This part holds one screen off a rail inside a simulator's shell.

The rail's face is the datum. It is 86 mm high, and M6 screws come through it from outside, 135 mm to each side of the screen's place and 38 mm apart in height, 10 mm below the screen's middle and 28 mm above it. Height adjustment is already in the rail. The shell's edges stand 69 mm proud of the rail, and the screen's back must clear them.

Screens have VESA 75 or VESA 100 holes, M4, weigh up to 8 kg and are up to 92 mm deep. Three stand side by side and their edges must meet, though widths vary, so each needs about 20 mm of sideways setting either way. The platform adds 0.5 g. The bracket is screwed to the screen on the bench first. 180 a year.

The screen needs a stand-off of more than 69 mm, so I fold a hat from 3 mm 5052 aluminium, 73 mm high. That clears the shell's edges by 4 mm. Four long spacers would also do it but would wobble sideways.

The top is 214 by 124 mm. Its eight slots cover both VESA patterns and give 23 mm of travel each way. A 50 mm hole in the middle saves some weight.

Two webs run down to feet that turn outward. Each foot has two M6 press nuts at 135 mm from the middle, because with the screen already on, nobody can hold a nut behind it. At 1.5 g an 8 kg screen weighs 118 N, with its middle 119 mm from the rail. That is 14 N m, and over the 38 mm between nuts it pulls each upper one with about 185 N, which is little for an M6. Four folds, then powder coat.

The part in build123d (millimetres):

```python
"""Screen bracket. A hat with the VESA 75 and 100 patterns, slotted sideways so that the screens' edges meet.
z = 0 lies on the rail's face, and y points up from the screen's middle."""

from build123d import *

CLEAR = {3: 3.4, 4: 4.5, 5: 5.5, 6: 6.6, 8: 9, 10: 11, 12: 13.5}
NUT_HOLE = {3: 4.2, 4: 5.4, 5: 6.4, 6: 8.7}  # for press nuts
VESA_BOLTS = [(x, z) for x in (-135, 135) for z in (-10, 28)]


def holes(points, d):
    with Locations(*points):
        Circle(d / 2, mode=Mode.SUBTRACT)


def slots(points, length, width, angle=0):
    with Locations(*points):
        SlotOverall(length, width, rotation=angle, mode=Mode.SUBTRACT)


def fold(plane, a, b, angle, t, r):
    """The plane of a flange that is folded from the edge a to b of a sheet on this plane.
    The flange lies left of that edge, and a positive angle folds it up."""
    a, b = plane.from_local_coords(a), plane.from_local_coords(b)
    along = (b - a).normalized()
    axis = Axis(a + plane.z_dir * (t + r), along) if angle > 0 else Axis(a - plane.z_dir * r, -along)
    return Plane(axis.position + (a - axis.position).rotate(Axis((0, 0, 0), axis.direction), abs(angle)), along, plane.z_dir.rotate(Axis((0, 0, 0), axis.direction), abs(angle))), axis


def bend(plane, a, b, angle, t, r=None):
    """Adds that fold to the part, and gives the flange's plane: x along the edge from a, y away from it."""
    flange, axis = fold(plane, a, b, angle, t, r or t)
    a, b, up = plane.from_local_coords(a), plane.from_local_coords(b), plane.z_dir * t
    revolve(Face(Wire.make_polygon([a, b, b + up, a + up])), axis, abs(angle))
    return flange


def tab(length, height, radius=4):
    """A flange's outline with two round corners."""
    face = Face(Wire.make_polygon([(0, 0, 0), (length, 0, 0), (length, height, 0), (0, height, 0)]))
    add(face.fillet_2d(radius, face.vertices().group_by(Axis.Y)[-1]))


VESA_T, VESA_H, VESA_HALF, VESA_SLIDE = 3, 73, 113, 23

t, height = VESA_T, 124
top = Plane.XY.offset(VESA_H - t)
with BuildPart() as part:
    with BuildSketch(top):
        Rectangle(2 * (VESA_HALF - 2 * t), height)
        slots([(x * p / 2, y * p / 2) for p in (75, 100) for x in (-1, 1) for y in (-1, 1)], 2 * VESA_SLIDE + CLEAR[4], CLEAR[4])
        holes([(0, 0)], 50)
    extrude(amount=t)
    for s in (-1, 1):
        x = s * (VESA_HALF - 2 * t)
        web = bend(top, (x, s * height / 2), (x, -s * height / 2), -90, t)
        with BuildSketch(web):
            Rectangle(height, VESA_H - 4 * t, align=Align.MIN)
        extrude(amount=t)
        with BuildSketch(bend(web, (0, VESA_H - 4 * t), (height, VESA_H - 4 * t), 90, t)):
            tab(height, 30)
            holes([(height / 2 - s * y, VESA_BOLTS[-1][0] - VESA_HALF - t) for _, y in VESA_BOLTS[:2]], NUT_HOLE[6])
        extrude(amount=t)

result = part.part
```
